Inside a sealed magnetic drive, this part carries torque from a magnet rotor down to a stirrer in the culture. Heights are from the headplate's top.

- Bearings: bore 10 mm, width 9 mm, inner ring 16.4 mm outside. They stand at 24 and 73 mm; the lower one rests in the housing.
- Lip seal for a 10 mm shaft: its lip runs at 18 mm.
- Rotor: foot at 88 mm, blind bore 8 mm wide and 16.5 mm deep, M4 set screw at 92.5 mm.
- Stirrer hub: top at −30 mm, bore 10 mm wide and 26 mm deep, M4 set screw at −38 mm. The stirrer weighs about 0.5 kg and hangs free.
- Torque: 0.23 N m at most, when the magnets slip. Speed: up to 500 rpm.
- Touches culture; steamed at 121 °C.
- Two per system, 600 a year.

The stirrer hangs from this shaft, so its weight needs a solid stop. A collar from 33 to 73 mm stands on the lower bearing's inner ring and passes the load to the housing. At 14.287 mm across it stays inside the 16.4 mm ring and cannot rub the outer one. It also sets the distance between the bearings.

Bearing seats are 10.01 mm for a light press fit. Below them the shaft is 9.95 mm, so the lower bearing slides freely over the long end and is pressed only at its seat. The hub slides on there too.

The top steps down to 7.96 mm, and the rotor sits on the step. Each set screw bears on a flat 10 mm long. The flats are closed at both ends, so a slightly slack hub is caught before it drops off.

At the upper flat about 7.5 mm of section remains: 16 × 230 / (π × 7.5³) = 3 MPa. I turn it from 316L, which withstands culture and steam.

The model, in CadQuery:

```python
"""Drive shaft."""

import cadquery as cq

BEARING_ZS = (24, 73)
BEARING_W = 9
SHAFT_D = 10
SHAFT_END = -55
ROTOR_Z = 88

SHAFT_FLATS = [(SHAFT_D / 2 - 0.5, SHAFT_END + 12, SHAFT_END + 22), (3.5, ROTOR_Z + 1, ROTOR_Z + 11)]  # height over the axis, from, to
SHAFT_COLLAR, SHAFT_TOP = 14.287, ROTOR_Z + 15

low, high = BEARING_ZS[0] + BEARING_W, BEARING_ZS[1]
tail_r = (SHAFT_D - 0.05) / 2
seat_r = (SHAFT_D + 0.01) / 2
rotor_r = 7.96 / 2

# Half section (radius, z), with the end chamfers and the centre drilling
shaft = (
    cq.Workplane("XZ")
    .polyline([
        (0, SHAFT_END + 2.6),
        (1.5, SHAFT_END),
        (tail_r - 0.8, SHAFT_END),
        (tail_r, SHAFT_END + 0.8),
        (tail_r, BEARING_ZS[0] - 2),
        (seat_r, BEARING_ZS[0] - 1),
        (seat_r, low),
        (SHAFT_COLLAR / 2, low),
        (SHAFT_COLLAR / 2, high),
        (seat_r, high),
        (seat_r, ROTOR_Z - 0.3),
        (seat_r - 0.3, ROTOR_Z),
        (rotor_r, ROTOR_Z),
        (rotor_r, SHAFT_TOP - 0.5),
        (rotor_r - 0.5, SHAFT_TOP),
        (0, SHAFT_TOP),
    ])
    .close()
    .revolve(360, (0, 0), (0, 1))
)

for height, z0, z1 in SHAFT_FLATS:
    shaft = shaft.cut(
        cq.Workplane("XY", origin=(height, -5, z0)).box(8 - height, 10, z1 - z0, centered=False)
    )

result = shaft
```
